Close a small quadcopter's body and shut in its motors. Datum: floor centre, z up, mm. The lower tray ends at z 25, a bulged square 37.6 across. Four 3.2 wide arms fall from it at 30° to 8.4 round pods at radius 38.9 on the diagonals, ending at z 16.6. Pod lugs, 1.3 wide, z 13 to 14.6, reach 4.45 either side of the axis, across the arm, from flats at 3.85. Motors are 6 across, top z 22.9; 3.3 hubs turn 0.5 above. Blade tips pass 18.4 from the centre. The board's top is z 29.7, its 1.4 screws at radius 14.2, diagonals. A socket, 8.94 x 3.26, faces front at z 27.3, with a 10.2 x 4.1 rim from 19.4 to 19.7 out; a switch thumb sweeps 4.9 x 1.3 behind at z 28. The dome rests at z 36.9; four 6 wide hooks at radius 16.6 have barbs to 17.3, upper face z 35.7. It passes down 10 N. Yearly: 100,000.

Blade tips at 18.4 mm decide the wall. It is round, but four flats at about 17.4 mm leave 1 mm of air. I join wall, arm covers and motor caps in one polypropylene moulding, which flexes enough for snaps. Windows and notches open downward, so a two-plate mould without slides makes it.

Each cap shuts over its motor with 0.2 mm of play. Its 4.6 mm hole passes the 3.3 mm hub, yet the lip overhangs the 6 mm can. Two loops hang from each cap and snap over the pod's lugs.

Inside, four lugs 1.2 mm thick clamp the board under the screws. At the top, four ledges 1 mm thick catch the dome's barbs with 0.2 mm of play. Their edges are at radius 16.8 mm, so each barb has 0.5 mm of hold, and cheeks beside them stop the dome turning. Hoods close the wall over socket and switch.

CAD program (CadQuery, mm):

```python
"""Upper frame."""

import math
import cadquery as cq

WALL = 0.8
FIT = 0.2  # play between two mouldings
DRAFT = 1.0
ROTOR_PITCH = 55
ROTOR_R = ROTOR_PITCH / math.sqrt(2)
SCREW_CLEAR = 1.6
LEAD_IN = 0.3
RIM_R = 65
DOME_Z = 36.9
DOME_TOP = 46.8
DOME_WALL = 0.9
HOOK_R = 16.6
HOOK_W = 6
KEEPER_T, KEEPER_CHEEK = 1.0, 1.2  # the cheeks clock the dome
BELLY_Z, SEAM_Z = 17.4, 25
BELLY_ROWS = [(BELLY_Z + 1.2, 17.9, 3.0), (SEAM_Z, 18.8, 3.0)]
LEDGE_OUT, LEDGE_H = 0.3, 0.9
UPPER_R, UPPER_TOP_R, CORNER_FLAT = 18.9, 18.2, 17.3  # the round upper wall has four flats that clear the propellers
WINDOW_OFF, WINDOW_W, WINDOW_TOP, OPENING_R = 3.3, 3.2, 29.2, 0.5
POST_R = 14.2
LUG_D, LUG_H = 3.4, 1.2
LOCATOR_OFF, LOCATOR_DROP, LOCATOR_TOP = 4.5, 1.2, 34.8
ARM_W = 3.2
ARM_SLOPE = 30
ARM_KNEE_R = 34
POD_SEAM_Z = 16.6
ARM_ROOT_R = ARM_KNEE_R - (SEAM_Z - POD_SEAM_Z) / math.tan(math.radians(ARM_SLOPE))
COVER_H = 1.0
MOTOR_D, MOTOR_L, MOTOR_Z = 6, 17, 5.9
MOTOR_TOP = MOTOR_Z + MOTOR_L
POD_R, CAP_TOP, CAP_HOLE_D = 4.2, 23.8, 4.6
POD_BORE_D = 6.35
POD_FLAT = 3.85
CATCH_Z = 13
CATCH_W = 1.3
LOOP_W, LOOP_BAR, LOOP_T, LOOP_TOP = 3.4, 0.8, 0.75, 18.4
CAP_SLOT_COUNT, CAP_SLOT_W, CAP_SLOT_Z = 8, 1.0, 18.4
BOARD_Z = 28.9
BOARD_T = 0.8
BOARD_HALF = 16.6
BOARD_TOP = BOARD_Z + BOARD_T
USB_W = 8.94
USB_MOUTH_Y = -19.4
HOOD_Y = -USB_MOUTH_Y - FIT
SWITCH_TRAVEL = 1.5
SLIDER_W = 3.4
FORK_PLAY = 0.15
SLIDER_NOTCH_W = SLIDER_W + SWITCH_TRAVEL + 2 * (FORK_PLAY + FIT)  # lets the switch reach both of its ends


def around(shape, count, start=0):
    """Copies of a shape spread evenly about z, the first at the start angle."""
    copies = cq.Workplane("XY")
    for k in range(count):
        copies = copies.union(shape.rotate((0, 0, 0), (0, 0, 1), start + 360 * k / count))
    return copies


def paired(shape, x, y):
    """Two copies of a shape, at (x, -y) and (x, y)."""
    return shape.translate((x, -y, 0)).union(shape.translate((x, y, 0)))


def drafted_bar(rows):
    """An upright bar on +x, carried through level rectangles (z, inner, outer, width)."""
    wires = [
        cq.Wire.makePolygon(
            [cq.Vector(inner, -wide / 2, z), cq.Vector(outer, -wide / 2, z), cq.Vector(outer, wide / 2, z), cq.Vector(inner, wide / 2, z)],
            close=True,
        )
        for z, inner, outer, wide in rows
    ]
    return cq.Workplane(obj=cq.Solid.makeLoft(wires, True))


def crosswise(width):
    """A tall cross of two bars, which cuts four pieces of that width from a ring."""
    bar = cq.Workplane("XY").rect(2 * RIM_R, width).extrude(DOME_TOP)
    return bar.union(bar.rotate((0, 0, 0), (0, 0, 1), 90))


def body_outline(z, half, fullness):
    turns = [math.radians(27 + 360 * k / 40) for k in range(40)]
    radii = [half / (abs(math.cos(t)) ** fullness + abs(math.sin(t)) ** fullness) ** (1 / fullness) for t in turns]
    points = [cq.Vector(r * math.cos(t), r * math.sin(t), z) for r, t in zip(radii, turns)]
    return cq.Wire.assembleEdges([cq.Edge.makeSpline(points, periodic=True, parameters=list(range(41)))])


def body(rows):
    """The body's outline carried through rows."""
    return cq.Workplane(obj=cq.Solid.makeLoft([body_outline(*row) for row in rows], True))


def seam_z(r):
    """Height of the seam between the two frames along an arm."""
    return POD_SEAM_Z + (ARM_KNEE_R - r) * math.tan(math.radians(ARM_SLOPE))


def side_slab(points, width):
    """A side view (r, z) given a width, centred on an arm."""
    return cq.Workplane("XZ").polyline(points).close().extrude(width / 2, both=True)


def turned(points):
    """A profile (r, z) turned about z."""
    return (
        cq.Workplane("XZ")
        .polyline(points)
        .close()
        .revolve(360, (0, 0, 0), (0, 1, 0))
        .rotate((0, 0, 0), (0, 0, 1), 20)
    )


def loop():
    """The U-shaped tab that hangs from a cap and snaps over the pod's lug, on +x."""
    bottom = CATCH_Z - FIT - LOOP_BAR
    inner, outer = POD_FLAT + 0.08, POD_FLAT + 0.08 + LOOP_T
    side = side_slab([(inner + 0.25, bottom), (outer + 0.05, bottom), (outer - 0.03, POD_SEAM_Z + 0.6), (POD_FLAT - 0.1, LOOP_TOP), (POD_FLAT - 0.5, LOOP_TOP), (POD_FLAT - 0.5, POD_SEAM_Z),
                      (inner - 0.03, POD_SEAM_Z), (inner + 0.02, bottom + 0.4)], LOOP_W + 1)
    return (
        cq.Workplane("YZ", origin=(POD_FLAT - 0.5, 0, 0))
        .moveTo(0, (bottom + LOOP_TOP) / 2)
        .rect(LOOP_W, LOOP_TOP - bottom)
        .extrude(LOOP_T + 1)
        .edges("|X")
        .edges("<Z")
        .fillet(1.0)
        .intersect(side)
    )


def cap_openings():
    """The slots of one cap and the windows of its loops, about the cap's axis."""
    slot = drafted_bar([
        (z, inner, inner + 2.5, wide)
        for z, inner, wide in ((CAP_SLOT_Z, MOTOR_D / 2, CAP_SLOT_W - 0.05), (CAP_TOP + 1, MOTOR_D / 2 - 0.07, CAP_SLOT_W + 0.1))
    ])
    window = drafted_bar([
        (z, inner, inner + 2, wide)
        for z, inner, wide in ((CATCH_Z - FIT, POD_FLAT + 0.02, CATCH_W + 2 * FIT), (CAP_TOP + 1, POD_FLAT - 0.1, CATCH_W + 3 * FIT + 0.03))
    ])
    return around(slot, CAP_SLOT_COUNT).union(around(window, 2, 90))


def cap_bore():
    """The room for the motor's upper end, and the hole for the propeller's hub."""
    bore = POD_BORE_D / 2
    return turned([(0, POD_SEAM_Z), (bore + LEAD_IN / 3, POD_SEAM_Z), (bore, POD_SEAM_Z + LEAD_IN), (MOTOR_D / 2 + 0.08, MOTOR_TOP + FIT), (CAP_HOLE_D / 2, MOTOR_TOP + FIT),
                   (CAP_HOLE_D / 2 - 0.02, CAP_TOP), (0, CAP_TOP)])


def arm_cover():
    """The cover of one arm with its motor cap, along x."""
    root = ARM_ROOT_R + 0.5
    arm = side_slab([(root, seam_z(root)), (ARM_KNEE_R, POD_SEAM_Z), (ROTOR_R, POD_SEAM_Z), (ROTOR_R, POD_SEAM_Z + COVER_H), (ARM_KNEE_R, POD_SEAM_Z + COVER_H),
                     (root + 3, seam_z(root + 3) + COVER_H), (root + 1.6, SEAM_Z + LEDGE_H - 0.2), (root, SEAM_Z + LEDGE_H - 0.2)], ARM_W)
    cap = turned([(0, POD_SEAM_Z), (POD_R, POD_SEAM_Z), (POD_R - 0.1, CAP_TOP - 0.6), (POD_R - 0.25, CAP_TOP - 0.2), (POD_R - 0.65, CAP_TOP), (0, CAP_TOP)])
    cap = cap.union(around(loop(), 2, 90))
    rotor = (ROTOR_R, 0, 0)
    return (
        arm.union(cap.translate(rotor))
        .cut(cap_bore().translate(rotor))
        .cut(cap_openings().translate(rotor))
    )


def arch(width, top, radius, side):
    """An opening or hood on the front (-1) or back (1) wall, with round upper corners, open toward the seam."""
    bottom = SEAM_Z - 1
    half = (width + 0.1) / 2
    top_half = half - (top - bottom) * math.tan(math.radians(DRAFT))
    return (
        cq.Workplane("XZ", origin=(0, side * (BOARD_HALF + 0.2), 0))
        .polyline([(-half, bottom), (half, bottom), (top_half, top), (-top_half, top)])
        .close()
        .extrude(-side * 4)
        .edges("|Y")
        .edges(">Z")
        .fillet(radius)
    )


def wall_openings():
    """The notches for socket and slider."""
    return arch(USB_W + 2 * FIT, BOARD_Z + FIT, 1.3 + FIT, -1).union(arch(SLIDER_NOTCH_W, BOARD_Z, 0.1, 1))


def upper_drum(inset, below, above):
    """The upper wall's cone with its four flats, set in by inset and run on past its ends."""
    taper = (UPPER_R - UPPER_TOP_R) / (DOME_Z - SEAM_Z)
    cone = cq.Solid.makeCone(
        UPPER_R - inset + taper * below,
        UPPER_TOP_R - inset - taper * above,
        DOME_Z - SEAM_Z + below + above,
        cq.Vector(0, 0, SEAM_Z - below),
    )
    flats = (
        cq.Workplane("XY", origin=(0, 0, SEAM_Z - below))
        .rect(2 * (CORNER_FLAT - inset) + 0.15, 2 * (CORNER_FLAT - inset) + 0.15)
        .extrude(DOME_Z - SEAM_Z + 3, taper=0.6)
    )
    return cq.Workplane(obj=cone).intersect(flats).rotate((0, 0, 0), (0, 0, 1), 45)


def upper_room():
    """The room inside the upper wall, with the two windows that open from it through each flat."""
    window = (
        cq.Workplane("XY", origin=(0, 0, SEAM_Z - 1))
        .rect(2, WINDOW_W + 0.1)
        .extrude(WINDOW_TOP - SEAM_Z + 1, taper=DRAFT)
        .edges("|X")
        .edges(">Z")
        .fillet(OPENING_R)
    )
    windows = around(paired(window, CORNER_FLAT - 0.8, WINDOW_OFF), 4, 45)
    return upper_drum(WALL, 1, 0.01).union(windows)


def over_lug(inner_low, inner_high):
    """The strip of wall over a lug, as far inward as given; it is drafted for the steel that comes down on the lug."""
    outer = CORNER_FLAT - WALL + 0.3
    return drafted_bar([(BOARD_TOP + LUG_H, inner_low, outer, LUG_D), (DOME_Z, inner_high, outer, LUG_D + 0.2)])


def upper_lugs():
    """The four lugs that clamp the board, and four ribs whose ends locate the wall in the belly."""
    flat = CORNER_FLAT - WALL
    lug = (
        cq.Workplane("XY", origin=(0, 0, BOARD_TOP))
        .moveTo(flat + 0.3, -LUG_D / 2)
        .lineTo(POST_R, -LUG_D / 2)
        .threePointArc((POST_R - LUG_D / 2, 0), (POST_R, LUG_D / 2))
        .lineTo(flat + 0.3, LUG_D / 2)
        .close()
        .moveTo(POST_R, 0)
        .circle(SCREW_CLEAR / 2)
        .extrude(LUG_H)
        .union(over_lug(flat - 0.3, flat - 0.2))
    )
    face = BELLY_ROWS[1][1] - WALL - FIT - 0.15
    rib = drafted_bar([(SEAM_Z - LOCATOR_DROP, face - 0.68, face - 0.1, WALL), (SEAM_Z - 0.4, face - 0.7, face, WALL), (SEAM_Z + 0.4, face - 0.71, face, WALL),
                       (LOCATOR_TOP, face - 0.8, face - 0.3, WALL + 0.2)])
    return around(lug, 4, 45).union(around(paired(rib, 0, LOCATOR_OFF), 2))


def keepers():
    """Four ledges inside the wall's top that the dome's barbs catch under, each between two cheeks."""
    ledges = (
        cq.Workplane("XY", origin=(0, 0, DOME_Z - KEEPER_T))
        .circle(UPPER_TOP_R - WALL / 2)
        .circle(HOOK_R - DOME_WALL + FIT)
        .extrude(KEEPER_T)
        .intersect(crosswise(HOOK_W + 2 * (FIT + KEEPER_CHEEK)))
    )
    edge = HOOK_R + FIT
    ways = turned([(0, DOME_Z - KEEPER_T), (edge, DOME_Z - KEEPER_T), (edge, DOME_Z - LEAD_IN), (edge + LEAD_IN, DOME_Z), (0, DOME_Z)])
    ways = ways.intersect(crosswise(HOOK_W + 2 * FIT))
    return ledges.cut(ways)


def upper_wall():
    """The outside of the upper wall, with the ledge that closes the belly and the hoods over socket and slider."""
    z, half, fullness = BELLY_ROWS[1]
    hood_limits = cq.Workplane("XY", origin=(0, 0, SEAM_Z)).rect(20, 2 * HOOD_Y).extrude(6, taper=DRAFT)
    hoods = (
        arch(USB_W + 2 * (FIT + WALL), BOARD_Z + FIT + WALL, 1.3 + FIT + WALL, -1)
        .union(arch(SLIDER_NOTCH_W + 2 * WALL, BOARD_Z + WALL, WALL, 1))
        .intersect(hood_limits)
    )
    return (
        upper_drum(0, 0, 0)
        .union(body([(z, half + LEDGE_OUT, fullness), (z + LEDGE_H, half + LEDGE_OUT - 0.1, fullness)]))
        .union(hoods)
    )


def make_upper_frame():
    return (
        upper_wall()
        .cut(upper_room())
        .cut(wall_openings())
        .union(around(arm_cover(), 4, 45))
        .union(upper_lugs())
        .union(keepers())
    )


result = make_upper_frame()
```
